- Steadies the lower end of a vertical lift screw and stops the lift at the bottom of its travel.
- Datum: screw axis, at the height where the lift must stop.
- Upright plate: face 14 mm behind the axis, with holes for M5 x 20 screws from the rear at x ±14.5, 6.35 mm below the datum. The plate is 12.7 mm thick.
- Screw: its 12 mm thread ends at the datum height, and an 8 mm journal goes 8 mm further down. It runs in a 688 ball bearing, 8 x 16 x 5 mm.
- The lift's nut housing, 39 x 27 mm with an 18.5 mm bore, comes down onto the block with up to 1000 N. Screw thrust is taken elsewhere.
- Room: guide rails 30 mm to each side, a panel 31 mm in front.
- Indoors, 10 to 30 °C, behind covers.
- 300 needed a year.

Two jobs meet in one block: a seat for the bearing and a landing face for the lift. The bearing sits 1 mm below the top, so the nut housing lands on the block and never on the bearing.

The seat is 15.99 mm in diameter, a light press on the 16 mm outer ring. Below it a 14 mm bore leaves a 1 mm shoulder that touches only the outer ring, and the journal turns freely.

The block is 39 x 27 mm, which matches the housing that lands on it. I mill it from 12.7 mm aluminium 6061-T6 plate and anodise it. A landing of 1000 N, 14 mm in front of the upright, tips the block about its lower edge. Each screw then holds 1000 x 14 / 6.35 / 2 = 1100 N, which M5 takes. The threads enter from the rear at x ±14.5 and keep almost 5 mm of metal to the bearing seat.

CAD program (CadQuery, mm):

```python
"""Bearing block. Z = 0 is its underside, on the screw axis; the brief's datum is the top, at Z = 12.7. The upright is towards +Y."""

import cadquery as cq

PLATE = 12.7
LIGHT_PRESS = 0.01
PITCH = 0.8
LIFT_GUIDE_H = 28
LUG_W = 39
LUG_D = 27
BEARING_D = 16
BEARING_W = 5
SCREW_D, SCREW_L, SCREW_X = 5, 20, 14.5


def tapped_holes(body, plane, places, d, depth):
    """Threads that run two pitches past these screws, with the tap drill two more."""
    holes = cq.Workplane(plane).pushPoints(places)
    thread = holes.circle(d / 2).extrude(depth + 2 * PITCH)
    drill = holes.circle((d - PITCH) / 2).extrude(depth + 4 * PITCH)
    return body.cut(thread).cut(drill)


block = (
    cq.Workplane("XY")
    .center(0, (LIFT_GUIDE_H - LUG_D) / 2)
    .box(LUG_W, LUG_D, PLATE, centered=(True, True, False))
)
bearing_seat = (
    cq.Workplane("XY", origin=(0, 0, PLATE - BEARING_W - 1))
    .circle((BEARING_D - LIGHT_PRESS) / 2)
    .extrude(BEARING_W + 1)
)
bore = cq.Workplane("XY").circle((BEARING_D - 2) / 2).extrude(PLATE)
block = block.cut(bearing_seat).cut(bore)

# The screws come through a plate behind the block
back = cq.Plane(origin=(0, LIFT_GUIDE_H / 2, PLATE / 2), xDir=(1, 0, 0), normal=(0, -1, 0))
block = tapped_holes(block, back, [(-SCREW_X, 0), (SCREW_X, 0)], SCREW_D, SCREW_L - PLATE)

result = block
```
